This disc is the base on which a reactor grows 5 µm of gallium nitride for LEDs. It is used once, so cost counts. Positions are from the disc's axis.

- Outline: 50.8 ± 0.1 mm diameter, to lie loose in a 51.3 mm pocket.
- An aligner locates it by a single flat, 16 mm long and 24.1 mm from the axis.
- Cassette slots are 1.5 mm wide; the edge must slide in without chipping.
- A flat chuck, 44.8 mm across, holds the back with up to 1 bar.
- The cooled film is under about 900 MPa of compression and may bow the disc by 120 µm at most.
- The disc must guide the film's hexagonal lattice, and be clear to visible light through both faces.
- It meets hydrogen and ammonia at up to 1,100 °C, then chlorine plasma and hot acid.
- 200,000 are needed a year.

The film needs a hexagonal lattice to follow, at 1,100 °C and in a clear material. Single-crystal sapphire offers this at a lower price than silicon carbide. It cannot be moulded, so the disc is sliced from an oriented core, lapped, edge-ground, annealed and polished on both faces. The growth face is the C plane (0001), cut 0.2 ± 0.1° off toward M (1-100), along the flat, which gives the film regular atomic steps to grow from. The flat lies on the A plane (11-20) within 0.3°, so it also shows how the lattice is turned.

The circle and the single flat follow the pocket and the aligner. Thickness is the main free size. With a stiffness of 600 GPa, 0.43 mm gives a bow of 3 × 900 × 0.005 × 50.8² / (4 × 600,000 × 0.43²) ≈ 0.079 mm. At 0.28 mm it would be 0.185 mm, over the limit. A thicker disc would bow less but use more crystal.

Sapphire is brittle, so both faces get a 0.1 mm chamfer at 45°, along the flat as well as the rim. That removes the square corners and leaves a 0.23 mm land for the aligner to touch. The faces are otherwise plain and parallel, which suits lapping and the flat chuck.

CAD program (build123d, mm):

```python
"""Wafer. Back face on z = 0, front face (0001) up, flat toward +y."""

from math import sqrt
from build123d import *

DIAMETER = 50.8  # standard wafer 50.8, +-0.1: fits 2 inch pockets, chucks and cassettes
THICKNESS = 0.43  # +-0.025, standard for 2 inch sapphire (silicon is 0.28)
FLAT_LENGTH = 16  # standard orientation flat, +-0.8
CHAMFER = 0.1  # at 45 degrees on both faces, round the rim and along the flat
RADIUS = DIAMETER / 2
FLAT_Y = sqrt(RADIUS**2 - (FLAT_LENGTH / 2) ** 2)  # from the centre to the flat

with BuildPart() as wafer:
    with BuildSketch():
        Circle(RADIUS)
        with Locations((0, FLAT_Y)):
            Rectangle(DIAMETER, RADIUS, align=(Align.CENTER, Align.MIN), mode=Mode.SUBTRACT)
    extrude(amount=THICKNESS)
    chamfer(wafer.faces().filter_by(Plane.XY).edges(), CHAMFER)

result = wafer.part
```
